- Last gear of a mower's wheel drive: turns the wheel shaft at 3.5 times less than the pinion's speed, about 71 rpm.
- Pinion: 20 teeth, module 2, 20 degree pressure angle, 90 mm from the shaft's axis.
- Datum along the shaft: the face of the wheel bearing's inner ring, which is 40 mm across. The outer ring stands still beside it. The pinion's teeth lie from 2 to 29 mm off this face.
- Shaft: 29.98 mm, ending 27.5 mm from the datum, with two opposite 8 x 7 x 25 mm keys that stand 3 mm proud. A bolted end washer, 42 mm across, clamps the gear against the bearing.
- Torque: 187 N m lasting, 280 N m peak, both ways.
- Runs in grease in a closed chamber of 150 mm bore. 600 a year.

A ratio of 3.5 on a 20-tooth pinion gives 70 teeth, and (70 + 20) x 2 / 2 = 90 mm confirms the centres. The tips are 144 mm across, so they clear the chamber by 3 mm.

At 280 N m the teeth carry 280 / 0.07 = 4,000 N. On a 25 mm face that is about 190 MPa at the root, easy for case-hardened 16MnCr5, which also resists wear in grease. The face lies 1 mm inside the pinion's at each end, so small errors along the shaft don't shorten the contact.

The gear is 28 mm long overall, 0.5 mm more than the shaft offers, so the washer clamps gear and not shaft. Towards the bearing a 40 mm collar touches only the inner ring; the 46 mm step behind it stands 0.6 mm back. The blank is turned, both keyways are broached and the teeth hobbed; after hardening the bore is ground.

The model, in build123d:

```python
"""Wheel gear, about z, which points from the gear to the bearing. The datum, the face of the bearing's inner ring, lies at z = -9."""

import math
from build123d import *

MODULE = 2
GEAR_TEETH = 70
BACKLASH = 0.1
INNER_BEARING = -9
GEAR_FACE = -37
GEAR_W = 25


def section(corners):
    """The half section of a round piece about z, through corners (diameter, z), each chamfered by a third number if it has one."""
    points, spots = [], [Vector(c[0] / 2, 0, c[1]) for c in corners]
    for k, (corner, spot) in enumerate(zip(corners, spots)):
        near = (spots[k - 1], spots[(k + 1) % len(spots)])
        points += [spot + (other - spot).normalized() * corner[2] for other in near] if len(corner) == 3 else [spot]
    return Face(Wire.make_polygon(points))


def teeth(count):
    """An involute spur gear of 20 degrees, with a tooth on +x."""
    pitch = MODULE * count / 2
    base, tip, root = pitch * math.cos(math.radians(20)), pitch + MODULE, pitch - 1.25 * MODULE
    involute = lambda r: math.tan(a := math.acos(min(base / r, 1))) - a
    half = lambda r: (math.pi * MODULE / 2 - BACKLASH) / (2 * pitch) + involute(pitch) - involute(r)
    polar = lambda r, a: Vector(r * math.cos(a), r * math.sin(a))
    start, step, edges = max(base, root), 2 * math.pi / count, []
    for a in (k * step for k in range(count)):
        rise, fall = ([polar(r, a + way * half(r)) for r in (start, (start + tip) / 2, tip)[::-way]] for way in (-1, 1))
        edges += [Edge.make_three_point_arc(*rise), Edge.make_three_point_arc(rise[-1], polar(tip, a), fall[0]), Edge.make_three_point_arc(*fall)]
        gap = [polar(root, a + half(root)), polar(root, a + step / 2), polar(root, a + step - half(root))]
        edges.append(Edge.make_three_point_arc(*gap))
        if base > root:
            edges += [Edge.make_line(fall[-1], gap[0]), Edge.make_line(gap[-1], polar(start, a + step - half(start)))]
    return Face(Wire(edges))


class Block(BasePartObject):
    """A box between two values on each axis, its upright edges rounded by radius."""

    def __init__(self, xs, ys, zs, radius=0, mode=Mode.ADD):
        box = Solid.make_box(*(abs(b - a) for a, b in (xs, ys, zs)), Plane((min(xs), min(ys), min(zs))))
        super().__init__(box.fillet(radius, box.edges().filter_by(Axis.Z)) if radius else box, mode=mode)


with BuildPart() as gear:
    extrude(Plane.XY.offset(GEAR_FACE) * teeth(GEAR_TEETH), GEAR_W, dir=(0, 0, 1))
    revolve(section([(0, GEAR_FACE + GEAR_W), (46, GEAR_FACE + GEAR_W), (46, INNER_BEARING - 0.6), (40, INNER_BEARING - 0.6), (40, INNER_BEARING), (0, INNER_BEARING)]), Axis.Z)
    revolve(section([(0, GEAR_FACE), (30, GEAR_FACE), (30, INNER_BEARING), (0, INNER_BEARING)]), Axis.Z, mode=Mode.SUBTRACT)
    Block((-18.3, 18.3), (-4, 4), (GEAR_FACE, INNER_BEARING), mode=Mode.SUBTRACT)

result = gear.part
```
